A drone's spray tank is clamped to four sloping legs of 20 mm carbon tube (h9). On the tank side of each leg is a saddle with half a bore; we need the part that closes it from outside. It comes off whenever the tank does.

With the tube axis as datum, the saddle's clamping face stops 0.5 mm short of the axis. It is 34 mm wide and 26 mm long along the leg, with four M3 threads at least 8 mm deep, 13 mm either side of the axis and 8 mm above and below mid-length. Standard M3 x 12 screws are to be used.

In a hard landing each leg takes 120 N from the tank, of which about 113 N runs along the tube and 41 N pulls the saddle away from the tube, against this part. The tube must not be drilled or crushed. Chemicals splash here. 1,200 a year.

Grip along the tube is what counts. At a friction of 0.15 on both halves, 113 N needs 113 / 0.3 = 380 N of clamping, about 95 N from each of four M3 screws; the 41 N pull adds only 5 N to each. That is far below what they can give, so they need only moderate tightening and the carbon is spared.

The cap is as long as the saddle, 26 mm, to spread the pressure. Its bore is 20 mm, and it too stops 0.5 mm short of the axis. The 1 mm gap between the halves ensures that they close on the tube and not on each other.

The ears end 6.5 mm from the axis, so an M3 x 12 screw enters 5 mm of thread. Between them a 20 mm wide ridge rises to 12.5 mm, leaving 2.5 mm over the tube; 4 mm chamfers trim its edges. It is milled from 6061 and anodised.

The model, in build123d:

```python
"""Saddle cap."""

from build123d import *

M3_CLEAR = 3.2
TUBE = 20
CLAMP_W = 34
CLAMP_H = 13
CLAMP_HOLE = 13
CLAMP_GAP = 0.5
SADDLE_L = 26
SADDLE_CAP_SCREW = 8
CAP_EAR = 6.5
ALONG_X = (0, 90, 0)


def four(x, y):
    return [(x, y), (-x, y), (-x, -y), (x, -y)]


with BuildPart() as cap:
    with BuildSketch() as outline:
        with Locations((CLAMP_GAP, 0)):
            Rectangle(CAP_EAR - CLAMP_GAP, CLAMP_W, align=(Align.MIN, Align.CENTER))
        with Locations((CLAMP_GAP, 0)):
            Rectangle(CLAMP_H - CLAMP_GAP - 0.5, 2 * CLAMP_HOLE - 6, align=(Align.MIN, Align.CENTER))
        chamfer(outline.vertices().group_by(Axis.X)[-1], 4)
        Circle(TUBE / 2, mode=Mode.SUBTRACT)
    extrude(amount=SADDLE_L / 2, both=True)
    with Locations(*(Location((0, y, z), ALONG_X) for y, z in four(CLAMP_HOLE, SADDLE_CAP_SCREW))):
        Hole(M3_CLEAR / 2)

result = cap.part
```
